The ball screw of a robot's lift turns in two angular contact bearings, 12 x 28 x 8 each, which need a housing in an aluminium bracket with a Ø38 bore. Measured from the bracket's top face, the pair must reach from 10 mm below to 6 mm above, where a Ø58 cap with a Ø24 hole clamps the outer rings by four M4 screws on Ø47 that go on into the bracket; a coupling turns from 21 mm below. The screw comes preassembled with its bearings and, under them, a lock nut of Ø22 x 5.4, and is lowered in from above; it thrusts either way with up to 4,200 N, at 20 to 40 °C, and 300 housings are needed a year.

The cup is turned from 304. Warmed by 20 K, its 28 mm seat outgrows the bearings by about 28 x 7e-6 x 20 = 0.004 mm; in aluminium it would be nearly twice that, and the screw would sit looser.

A spigot of Ø37.98 centres the cup in the bracket, and a Ø58 flange, 5.3 thick, rests on top. The bearing seat is 15.3 deep for a pair 16 high. At full width the outer rings thus stand 0.7 mm proud, and the cap clamps them, not the cup. They stand so high because a bearing of this size may be 0.12 mm narrower, and one of a matched pair 0.25 mm: in a seat 15.8 deep, a pair 15.5 high would lie 0.3 mm below the flange's face, unclamped, and the screw could shift by as much. Here even that pair stands 0.2 mm proud.

Below the seat a floor 6 mm thick takes downward thrust. Its opening is Ø24: the Ø22 lock nut passes when the screw is lowered in, and a 2 mm shoulder remains that touches only the outer ring. Round the shoulder the shear is 4,200/(π x 28 x 6) = 8 MPa. The spigot ends 16 mm below the bracket's top, 5 mm above the coupling.

Four Ø4.5 holes let the cap's screws through, so one set holds both cap and cup.

CAD program (CadQuery, mm):

```python
"""Bearing cup. Holds the ball screw's pair of thrust bearings, back to back."""

import cadquery as cq

CLOSE = 0.02
NIP = 0.2  # a clamp stands at least so far off its seat, and bears only on what it holds
LEAD_IN, EDGE = 0.5, 0.3  # chamfers of seats and spigots; of short or thin ones, and of edges that a hand meets
CLEAR = {2.5: 2.9, 3: 3.4, 4: 4.5, 5: 5.5, 6: 6.6, 8: 9}

BRACKET_BORE = 38
CAP_D = 58
CAP_BOLTS = (47, 4)  # bolt circle's diameter, number of bolts
CUP_FLANGE, CUP_LIP = 6, 6
B7001 = (12, 28, 8)  # bore, outside, width
NARROWER = 0.25  # each bearing of a matched pair may be so far under its width


def shoulders(bore, outside):
    """Diameters of a shaft's and a housing's shoulder that each touch one ring only."""
    step = round((outside - bore) * 0.28)
    return bore + step, outside - step


bore, outside, width = B7001
spigot, seat, top, lip = BRACKET_BORE - CLOSE, CUP_FLANGE - 2 * width, CUP_FLANGE - 2 * NARROWER - NIP, shoulders(bore, outside)[1]

flange = cq.Workplane("XY").circle(CAP_D / 2).extrude(top).edges("%CIRCLE").chamfer(EDGE)
body = (
    cq.Workplane("XY", origin=(0, 0, seat - CUP_LIP))
    .circle(spigot / 2)
    .extrude(CUP_LIP - seat)
    .faces("<Z")
    .edges()
    .chamfer(LEAD_IN)
    .union(flange)
)

# the bearings' seat, and the lip under it
body = body.copyWorkplane(cq.Workplane("XY", origin=(0, 0, top))).cboreHole(lip, outside, top - seat)
body = body.faces(">Z").edges(cq.selectors.RadiusNthSelector(0)).chamfer(LEAD_IN)
body = body.faces("<Z").edges(cq.selectors.RadiusNthSelector(0)).chamfer(EDGE)

bolt_circle, bolts = CAP_BOLTS
result = (
    body.copyWorkplane(cq.Workplane("XY", origin=(0, 0, top)))
    .polarArray(bolt_circle / 2, 0, 360, bolts)
    .hole(CLEAR[4])
)
```
